Two lamps ride beside the camera head of a sewer crawler. This part carries both and is also the upper half of the clamp round the head. From the head's axis, x aft and z up:

- Head: round, 62 mm diameter, plain from x −33 to 24.
- Lower clamp half: reaches y ±41, its joint face at z −0.5. Two M5 screws come up from it at x 0, y ±36, as far as z 9.
- Lamps: each stands on a 14 mm round stalk whose foot is at x −8, y ±50, z 8. An M5 screw with an 8.5 mm head holds it from below.
- When the head is raised too far, one lamp may meet the pipe's crown first, with 130 N.
- Sewage and splashes; 60 a year.

One milled piece of 6061 does both jobs, so the two clamp screws also fix the lamps.

The arch over the head is 6 mm thick and 26 mm long. An ear on each side reaches y ±58, just past the stalk's foot. That puts the lamp screws outside the lower clamp half, where their heads hang free. The clamp screws thread straight into the ears, so there are no nuts to hold.

The ears are 7.5 mm thick. With 130 N on one lamp, 14 mm outside the clamp screw, bending beside the screw's hole is 130 × 14 / 197 = 9 MPa. The thickness is there for the threads more than for strength. The joint faces stop 0.5 mm above the axis, so the clamp can close.

The model, in CadQuery:

```python
"""Lamp yoke."""

import cadquery as cq

CLEAR = {1.6: 1.8, 2: 2.4, 3: 3.4, 4: 4.5, 5: 5.5, 6: 6.6}  # ISO 273 clearance holes
SIDES = (-1, 1)
CLAMP_R = 37
CLAMP_GAP = 1
CLAMP_SCREW_Y = 36
YOKE_FRONT, YOKE_REAR, YOKE_Y, YOKE_EAR = -18, 8, 58, 8
LAMP_Y = 50
LAMP_STALK_X = -8
CAN_D = 62


def bore(points, d, depth):
    """Holes that open downward."""
    return cq.Workplane("XY").pushPoints(points).circle(d / 2).extrude(depth)


end = cq.Workplane("YZ", origin=(YOKE_FRONT, 0, 0))
length = YOKE_REAR - YOKE_FRONT
upper = (
    cq.Workplane("XY", origin=(0, 0, CLAMP_GAP / 2))
    .rect(4 * YOKE_Y, 4 * YOKE_Y)
    .extrude(CLAMP_R)
)

yoke = (
    end.rect(2 * YOKE_Y, 2 * YOKE_EAR)
    .extrude(length)
    .union(end.circle(CLAMP_R).extrude(length))
    .edges("|X")
    .edges(cq.selectors.BoxSelector((YOKE_FRONT, -CLAMP_R, 1), (YOKE_REAR, CLAMP_R, YOKE_EAR + 1)))
    .fillet(4.5)
    .cut(end.circle(CAN_D / 2).extrude(length))
    .intersect(upper)
    .cut(bore([(0, s * CLAMP_SCREW_Y) for s in SIDES], 5, CLAMP_R))
    .cut(bore([(LAMP_STALK_X, s * LAMP_Y) for s in SIDES], CLEAR[5], CLAMP_R))
)

result = yoke
```
